- Encloses the resolver and wiring behind a servo motor and carries two cable receptacles. Datum: front joint face and axis; z rearward, y up, in mm.
- Rear shield: spigot 73.96 across, 6 long, with an O-ring; M4 threads at (±19.5, ±36); notches 3.5 deep in its top corners, for clocking.
- M5 bolt heads with seals, 9 across, stand 6 proud of the shield at (±37.5, ±23).
- Receptacles on top: 28 square, M3 screws on a 22.6 square, centred at x -17.5, z 18.7 and x 17.5, z 42.7. Each needs a 17 mm lead hole.
- Also on top: M4 holes at x ±34.5, z 7.3 and 55.3, for a terminal box, and a hole for a 5 mm pin, 3 deep, at x -31.5, z 39.3.
- Cover at z 60, with M4 screws at (±37.5, ±23) reaching 7.6 mm in.
- Inside: resolver, plugs and lead loops, within radius 35.
- The receptacles are turned by hand with a few N m.
- IP65, earthed. 8,000 a year.

A box with a deck, bosses and blind pockets is costly to mill from solid, so it is die-cast in A380. The metal also bonds the receptacles to earth. Milling is left to both ends, the spigot bore and the deck.

The walls are 3 to 4.5 mm thick, but thin to 1.8 mm round the cored pockets in the side lobes, and to 1.3 mm outside the counterbores for the bolt heads. The front flange is 7 mm thick and holds the 74 H7 bore that squeezes the O-ring. Its four M4 screws pass outside the O-ring into the room, so each needs a bonded seal, 7 mm across, under its head. Two lugs at the top corners, 3.25 mm long, enter the notches and clock the housing.

The deck is 76 mm wide, and the two bases together span 63 mm of it. Its top lies 49.5 mm above the axis. Two ribs under it carry the inner M3 screws. The screw holes end about 1 mm above the ribs' undersides, so they stay blind and need no seals.

The side lobes are cored from the front. Counterbores 10 mm across and 6.5 mm deep clear the bolt heads. Behind the pockets, solid metal takes the cover's threads.

The model, in FreeCAD:

```python
"""Connector housing."""

import math

import FreeCAD as App
import Part
from FreeCAD import Vector

FLANGE = 89
HOUSING_L = 60
BODY_D, BODY_FLATS = 89, 84
LOBE_FAR, LOBE_NEAR, LOBE_R, LOBE_BLEND = 37.5, 23, 6.5, 2
BODY_TOP = LOBE_FAR + LOBE_R
PAD_HALF = LOBE_NEAR + LOBE_R
PAD_TOP, PAD_CORNER = 45.2, 1.5  # flat top of rear shield, housing and cover
REAR_PROUD = 0.5
STOCK = 0.5  # on machined faces
OUTER_DRAFT, CORE_DRAFT = 0.65, 1.4
CAST_FILLET, SMALL_FILLET = 1.2, 0.7
LEAD_IN = 0.5
PITCH = {3: 0.5, 4: 0.7, 5: 0.8}
DRILL_POINT = 140
TIE_BOLTS = [(sx * LOBE_FAR, sy * LOBE_NEAR) for sy in (1, -1) for sx in (1, -1)]
TIE_POCKET_D, TIE_POCKET_DEPTH = 9.5, 47
TIE_COUNTERBORE = (10, 6.5)  # DIN 974-1 for M5, milled into each cored pocket: diameter, depth
HOUSING_SCREWS = [(sx * 19.5, sy * 36) for sy in (1, -1) for sx in (1, -1)]
HOUSING_SCREW_HOLE = 4.3
COVER_TAP = (4, 10, 11.3)
RECEPTACLE_TAP = (3, 6.2, 7.1)
NOTCH_L = 3.5
LUG_CORNER, LUG_R, LUG_PLAY = (22.5, 35.5), 5, 0.25  # the housing's two lugs, which clock it
SPIGOT_D = 74
DECK_W, DECK_FROM, DECK_TOP, DECK_T = 76, 3.5, 49.5, 5
DECK_FRONT_R, DECK_REAR_R = 2.5, 4
DECK_HOLES = [(s * 34.5, z) for z in (7.3, 55.3) for s in (1, -1)]  # across, along: M4, for a terminal box
DECK_PIN, DECK_PIN_D, DECK_PIN_DEPTH, DECK_PIN_MOUTH = (-31.5, 39.3), 5, 3, 6.2
GUSSET, DECK_RIB_R, DECK_RIB_Y = 4.2, 3.2, 44.1  # under the deck's edges and middle, round the receptacles' screws
HOUSING_FLANGE_T = 7
HOUSING_ROOM_D, HOUSING_ROOM_FLATS, HOUSING_ROOM_PAD, COVER_BOSS_R = 82.4, 76.5, (54.2, 42.5), 5.6
HOUSING_CORE_DRAFT = 1
LEAD_HOLE_D, LEAD_HOLE_DEPTH = 17, 12
RECEPTACLES = [(-17.5, 18.7), (17.5, 42.7)]  # across, along: power, feedback
BASE_PITCH = 22.6

AXIS = (0, 0)
UP, DOWN = Vector(0, 0, 1), Vector(0, 0, -1)


def slope(angle):
    return math.tan(math.radians(angle))


BASE_SCREWS = [(sx * BASE_PITCH / 2, sy * BASE_PITCH / 2) for sx in (1, -1) for sy in (1, -1)]
RECEPTACLE_SCREWS = [(x + dx, z + dz) for x, z in RECEPTACLES for dx, dz in BASE_SCREWS]


def toward(start, target, distance):
    """The point at a distance from start, toward target."""
    part = distance / math.dist(start, target)
    return (start[0] + (target[0] - start[0]) * part, start[1] + (target[1] - start[1]) * part)


def arc_to(path, centre, end):
    """Carry a path on to end by an arc about centre; a path alternates corners and points on its arcs."""
    start = path[-1]
    middle = ((start[0] + end[0]) / 2, (start[1] + end[1]) / 2)
    path += [toward(centre, middle, math.dist(centre, end)), end]


def round_lobe(r, flat, lobe, blend, blend_at):
    """The path from a side flat along the circle r, round a tie bolt and back to the circle.

    The blends' centres lie at the radius blend_at."""
    bolt = (LOBE_FAR, LOBE_NEAR)
    d = math.hypot(*bolt)
    along = (blend_at**2 - (lobe + blend) ** 2 + d**2) / (2 * d)
    across = math.sqrt(blend_at**2 - along**2)
    low = ((along * bolt[0] + across * bolt[1]) / d, (along * bolt[1] - across * bolt[0]) / d)
    high = ((along * bolt[0] - across * bolt[1]) / d, (along * bolt[1] + across * bolt[0]) / d)
    path = [(flat, math.sqrt(r**2 - flat**2))]
    arc_to(path, AXIS, toward(AXIS, low, r))
    arc_to(path, low, toward(low, bolt, blend))
    arc_to(path, bolt, toward(high, bolt, blend))
    arc_to(path, high, toward(AXIS, high, r))
    return path


def outline(upper, lower, z):
    """A closed wire at z from the paths of its upper and lower quarters, each given for positive x and y."""

    def flipped(path, sx, sy):
        return [p and (sx * p[0], sy * p[1]) for p in path]

    path = upper + [None] + flipped(upper, -1, 1)[::-1] + [None]
    path += flipped(lower, -1, -1) + [None] + flipped(lower, 1, -1)[::-1] + [None]
    edges = []
    for start, via, end in zip(path[::2], path[1::2], path[2::2] + path[:1]):
        if via:
            curve = Part.Arc(Vector(*start, z), Vector(*via, z), Vector(*end, z))
        else:
            curve = Part.LineSegment(Vector(*start, z), Vector(*end, z))
        edges.append(curve.toShape())
    return Part.Wire(edges)


def drilled(d, depth, mouth, into):
    """The room of a blind drilled hole."""
    tip = Part.makeCone(d / 2, 0, d / 2 / slope(DRILL_POINT / 2), mouth + into * depth, into)
    return Part.makeCylinder(d / 2, depth, mouth, into).fuse(tip)


def core_pin(d, depth, draft=CORE_DRAFT):
    """The room that a round-nosed core pin leaves, from z = 0 up."""
    pin = Part.makeCone(d / 2, d / 2 - depth * slope(draft), depth)
    return pin.makeFillet(d / 5, [e for e in pin.Edges if e.BoundBox.ZMin > depth - 0.01])


def tapped(d, thread, depth, mouth, into):
    """The room of a blind tapped hole."""
    core = (d - PITCH[d]) / 2
    return Part.makeCylinder(d / 2, thread, mouth, into).fuse(drilled(2 * core, depth - thread, mouth + into * thread, into))


def body_outline(proud, z):
    """The body's section at z, grown by proud, with the square shoulders of the rear sections."""
    r, side, blend = BODY_D / 2 + proud, PAD_HALF + proud, LOBE_BLEND - proud
    root = (side + blend, math.sqrt((r + blend) ** 2 - (side + blend) ** 2))
    quarters = []
    for top, corner in ((PAD_TOP + proud, PAD_CORNER + proud), (BODY_TOP + proud, LOBE_R + proud)):
        path = round_lobe(r, BODY_FLATS / 2 + proud, LOBE_R + proud, blend, r + blend)
        arc_to(path, AXIS, toward(AXIS, root, r))
        arc_to(path, root, (side, root[1]))
        path += [None, (side, top - corner)]
        arc_to(path, (side - corner, top - corner), (side - corner, top))
        quarters.append(path)
    return outline(*quarters, z)


def deck_section(z):
    """The deck as cast, at z along the housing: drafted toward the front, with stock on top."""
    less = (HOUSING_L + STOCK - z) * slope(OUTER_DRAFT)
    half, top, under = DECK_W / 2 + 0.4 - less, DECK_TOP + STOCK + 0.4 - less, DECK_TOP - DECK_T - 0.4 + less
    right = [(PAD_HALF - 1, under - GUSSET - 1), (PAD_HALF + GUSSET, under), (half, under), (half, top)]
    points = right + [(-x, y) for x, y in reversed(right)]
    return Part.makePolygon([Vector(x, y, z) for x, y in points + points[:1]])


def room_outline(z):
    """The section of the housing's inside at z, drafted toward the front."""
    less = (HOUSING_L + STOCK - z) * slope(HOUSING_CORE_DRAFT)
    width, height = HOUSING_ROOM_PAD
    r, blend = HOUSING_ROOM_D / 2 - less, 2 * CAST_FILLET - less
    quarters = []
    for side, top, corner in (
        (width / 2 - less, height - less, 2.4 - less),
        (width / 2 - 0.7 - less, HOUSING_ROOM_D / 2 - less, 4 - less),
    ):
        path = round_lobe(r, HOUSING_ROOM_FLATS / 2 - less, COVER_BOSS_R + less, blend, r - blend)
        arc_to(path, AXIS, (side, math.sqrt(r**2 - side**2)))
        path += [None, (side, top - corner)]
        arc_to(path, (side - corner, top - corner), (side - corner, top))
        quarters.append(path)
    # A rib under the deck
    upper, top = quarters[0], height - less
    rib = (RECEPTACLES[1][0] - BASE_PITCH / 2, DECK_RIB_Y)
    rib_r, blend = DECK_RIB_R + less, CAST_FILLET - less
    across = math.sqrt((rib_r + blend) ** 2 - (DECK_RIB_Y - top + blend) ** 2)
    outer, inner = (rib[0] + across, top - blend), (rib[0] - across, top - blend)
    upper += [None, (outer[0], top)]
    arc_to(upper, outer, toward(outer, rib, blend))
    arc_to(upper, rib, toward(inner, rib, blend))
    arc_to(upper, inner, (inner[0], top))
    return outline(*quarters, z)


def housing_room():
    """The housing's inside as cast: even walls, with a boss in each side lobe and two ribs under the deck."""
    room = Part.makeLoft([room_outline(HOUSING_L + STOCK), room_outline(HOUSING_FLANGE_T)], True, True)
    return room.makeFillet(SMALL_FILLET, [e for e in room.Edges if e.CenterOfMass.z < HOUSING_FLANGE_T + 0.01])


def connector_housing_casting():
    end, front = HOUSING_L + STOCK, LUG_PLAY - NOTCH_L
    front_proud = REAR_PROUD - (end - front) * slope(OUTER_DRAFT)
    body = Part.makeLoft([body_outline(front_proud, front), body_outline(REAR_PROUD, end)], True, True)
    deck = Part.makeLoft([deck_section(DECK_FROM), deck_section(end)], True, True)
    front_edges = [e for e in deck.Edges if e.BoundBox.ZMax < DECK_FROM + 0.01 and e.BoundBox.XLength < 0.01]
    deck = deck.makeFillet(DECK_FRONT_R, front_edges)
    casting = body.fuse(deck).cut(housing_room())
    # The side lobes are cored from the front, over the heads of the tie bolts
    pin = core_pin(TIE_POCKET_D, TIE_POCKET_DEPTH)
    return casting.cut([pin.translated(Vector(x, y, -STOCK)) for x, y in TIE_BOLTS])


bore = SPIGOT_D / 2
housing = connector_housing_casting()

# Front face round the lugs, bore H7 for the spigot, screw holes, room for the tie bolts' heads and seals
lug = Part.makeBox(4 * LUG_R, 4 * LUG_R, NOTCH_L, Vector(*LUG_CORNER, -NOTCH_L))
lug = lug.makeFillet(LUG_R, [e for e in lug.Edges if e.BoundBox.ZLength > NOTCH_L - 0.01])
front = Part.makeBox(2 * FLANGE, 2 * FLANGE, NOTCH_L, Vector(-FLANGE, -FLANGE, -NOTCH_L))
housing = housing.cut(front.cut([lug, lug.mirror(Vector(0, 0, 0), Vector(1, 0, 0))]))
housing = housing.cut([Part.makeCylinder(bore, HOUSING_FLANGE_T), Part.makeCone(bore + LEAD_IN, bore, LEAD_IN)])
housing = housing.cut([Part.makeCylinder(HOUSING_SCREW_HOLE / 2, HOUSING_FLANGE_T, Vector(x, y, 0)) for x, y in HOUSING_SCREWS])
housing = housing.cut([Part.makeCylinder(TIE_COUNTERBORE[0] / 2, TIE_COUNTERBORE[1], Vector(x, y, 0), UP) for x, y in TIE_BOLTS])

# Rear face and face of the deck
housing = housing.common(Part.makeBox(2 * FLANGE, FLANGE + DECK_TOP, FLANGE + HOUSING_L, Vector(-FLANGE, -FLANGE, -FLANGE)))
housing = housing.cut([tapped(*COVER_TAP, Vector(x, y, HOUSING_L), DOWN) for x, y in TIE_BOLTS])

# Deck: rear corners and holes
centre = Vector(DECK_W / 2 + 0.4 - DECK_REAR_R, DECK_TOP - DECK_T - 1, HOUSING_L - DECK_REAR_R)
corner = Part.makeBox(DECK_REAR_R, DECK_T + 1, DECK_REAR_R, centre)
corner = corner.cut(Part.makeCylinder(DECK_REAR_R, DECK_T + 1, centre, Vector(0, 1, 0)))
housing = housing.cut([corner, corner.mirror(Vector(0, 0, 0), Vector(1, 0, 0))])

into = Vector(0, -1, 0)
housing = housing.cut([Part.makeCylinder(LEAD_HOLE_D / 2, LEAD_HOLE_DEPTH, Vector(x, DECK_TOP, z), into) for x, z in RECEPTACLES])
housing = housing.cut([tapped(*RECEPTACLE_TAP, Vector(x, DECK_TOP, z), into) for x, z in RECEPTACLE_SCREWS])
housing = housing.cut([Part.makeCylinder(2, 2 * DECK_T, Vector(x, DECK_TOP, z), into) for x, z in DECK_HOLES])
mouth = Vector(DECK_PIN[0], DECK_TOP, DECK_PIN[1])
housing = housing.cut(drilled(DECK_PIN_D, DECK_PIN_DEPTH, mouth, into))
housing = housing.cut(Part.makeCone(DECK_PIN_MOUTH / 2, 0, DECK_PIN_MOUTH / 2, mouth, into))

result = housing
Part.show(result)
```
